Opposite its pitch motor, a small camera turns on a bearing that this fixed hollow shaft supports, and the camera's cables enter through it. Measured in millimetres inwards from the outer face of the fork's wall, the wall is 1.4 thick with a Ø6.2 hole, and the 6 × 10 × 3 bearing lies from 1.6 to 4.6. A weak retaining compound bonds its inner ring to the shaft; its outer ring is bonded in the camera's cradle. Two M1.4 threads in the wall, 4.3 either side of the axis, take screws with Ø2.5 heads; a stop screw with a Ø3 head stands 7.2 from the axis. Cables of Ø1.2 and 0.7 go through with their plugs on, 2 × 0.8 in section. A polyimide tube, Ø4.76 with a 0.1 wall, is bonded in the shaft first and keeps them off the metal. The shaft carries 20 N across or along the axis, or about 56 N across it when the camera is turned against the stop screw, outdoors, and 1,500 a year are needed.

The shaft has to be mostly hole. A Ø4.8 mm bore, Ø4.56 mm inside its liner, lets one plug pass beside the cable already in place and leaves a 0.59 mm wall on the bearing's journal. The load barely matters: 56 N at 1.7 mm from the wall is 95 N·mm, or about 8 MPa. Along the axis, 20 N puts about 0.4 MPa on the inner ring's bond.

Stainless 303 turns cleanly at that wall and needs no coating on a close-fitting journal. Journal, pilot and flange seat are turned in one chucking, so they run true to each other; the flange is then faced and drilled.

The Ø6.17 mm pilot centres the shaft in the wall, and the Ø5.98 mm journal reaches 0.2 mm past the bearing. The flange is Ø11.2 mm and 0.6 mm thick. That just covers the two screw heads and clears the stop screw's head by 0.1 mm. Both ends of the bore are chamfered where the cables bend.

The model, in CadQuery:

```python
"""Idler shaft. Heights count outwards from the outer face of the fork's wall, so wall and bearing lie at negative heights."""

import cadquery as cq

PITCH_AT = 10.8
CLEAR = 1.6
LEAD_IN = 0.3
IDLER_BEARING = (6, 10, 3)
PLATE_TOP = 6.7
PILOT_PLAY = 0.03
RETAINED_PLAY = 0.02
RIGHT_SEAM_X = 16
SEAM_GAP = 0.2
IDLER_BORE, IDLER_SEAT_D, IDLER_FLANGE_D, IDLER_FLANGE_T, IDLER_SCREW_R = 4.8, 6.2, 11.2, 0.6, 4.3
POD_FLOOR_X = PITCH_AT + PLATE_TOP
IDLER_FACE_X = RIGHT_SEAM_X - SEAM_GAP / 2
IDLER_TIP = IDLER_FACE_X - IDLER_BEARING[2] - 0.2 - POD_FLOOR_X
IDLER_SPOTS = [(-IDLER_SCREW_R, 0), (IDLER_SCREW_R, 0)]

bore, journal, pilot, flange = IDLER_BORE / 2, (IDLER_BEARING[0] - RETAINED_PLAY) / 2, (IDLER_SEAT_D - PILOT_PLAY) / 2, IDLER_FLANGE_D / 2
tip, wall, top = IDLER_TIP, IDLER_FACE_X + SEAM_GAP - POD_FLOOR_X, IDLER_FLANGE_T

shaft = (
    cq.Workplane("XZ")
    .polyline([(bore + 0.2, tip), (journal - 0.1, tip), (journal, tip + LEAD_IN), (journal, wall - 0.1), (pilot, wall + 0.1), (pilot, 0),
               (flange, 0), (flange, top), (bore + LEAD_IN, top), (bore, top - LEAD_IN), (bore, tip + 0.2)])
    .close()
    .revolve(360, (0, 0), (0, 1))
)
screw_holes = cq.Workplane("XY").pushPoints(IDLER_SPOTS).circle(CLEAR / 2).extrude(top)

result = shaft.cut(screw_holes)
```
